Under a drone's aluminium frame hangs a thin plastic tray. The M4 screws that pass through it also hold brackets and posts, and are tightened to about 2 kN. The plastic would creep under that. Design a spacer that keeps the tray out of the clamped stack but still holds it up.

Counting down from the frame's underside: the tray is 1.2 mm thick with an 11 mm hole; under it comes a rubber washer, 15 × 10 × 1 mm, to be squeezed to 0.8. Below that, a bracket or screw head bears on your part. In the sun the tray grows up to half a millimetre sideways at the outermost screws, and must be free to. There are 16 screws in a drone, so 1,600 pieces a year.

The screw should clamp metal only, so a shank passes through the tray and a flange carries it. The shank is 2 mm high: 1.2 of tray and 0.8 of squeezed washer. Its height alone sets the squeeze, however hard the screw is turned.

At 10 mm across, the shank fits the washer and leaves 0.5 mm all round in the tray's hole for growth. The flange is 15 mm across, like the washer, and 1 mm thick.

The bore is 4.5 for M4. With a 0.4 mm chamfer at its top edge, the shank bears on 51 mm², so 2 kN gives about 40 MPa, which 6061-T6 takes easily.

Sixteen hundred small round pieces are bar work for a lathe: bore, shank and flange all lie on one axis.

The part in build123d (millimetres):

```python
"""Tray bush. Seats on the lower plate, z = 0, through the belly tray: the posts' screws clamp only metal, 2 kN with 40 MPa."""

from build123d import *

STAGGER = 32  # the lengthwise tubes pass under the crosswise ones
CHAMFER = 0.4  # lead-in of bores and spigots
CLEAR = {3: 3.4, 4: 4.5, 5: 5.5}  # clearance holes
PLATE_T, PLATE_GAP = 1.5, 36
FLOOR = -STAGGER / 2 - PLATE_GAP / 2  # top of the lower plate
UNDER = FLOOR - PLATE_T
BELLY_SKIN = 1.2
BELLY = UNDER - BELLY_SKIN
TRAY_BUSH = 10
TRAY_BUSH_FLANGE = (15, 1)
TRAY_WASHER_SHUT = 0.8
BUSH_UNDER = BELLY - TRAY_WASHER_SHUT - TRAY_BUSH_FLANGE[1]


def outline(corners, plane=Plane.XY):
    """A sketch through corners (u, v) or (u, v, radius)."""
    with BuildSketch(plane) as sketch:
        turn = sum(a[0] * b[1] - a[1] * b[0] for a, b in zip(corners, corners[1:] + corners[:1]))
        Polygon(*[c[:2] for c in corners[::1 if turn > 0 else -1]], align=None)
        for u, v, radius in (c for c in corners if len(c) > 2 and c[2]):
            fillet(sketch.vertices().sort_by_distance((u, v, 0))[0], radius)
    return sketch.sketch


def turned(corners):
    """Revolves a section of (radius, z) corners into the part being built."""
    revolve(outline(corners, Plane.XZ), Axis.Z)


def tray_bush_section():
    r, flange, under = TRAY_BUSH / 2, TRAY_BUSH_FLANGE[0] / 2, BUSH_UNDER - UNDER
    top = under + TRAY_BUSH_FLANGE[1]
    return [(CLEAR[4] / 2, 0), (r - CHAMFER, 0), (r, -CHAMFER), (r, top), (flange, top), (flange, under), (CLEAR[4] / 2, under)]


with BuildPart() as bush:
    turned(tray_bush_section())

result = bush.part
```
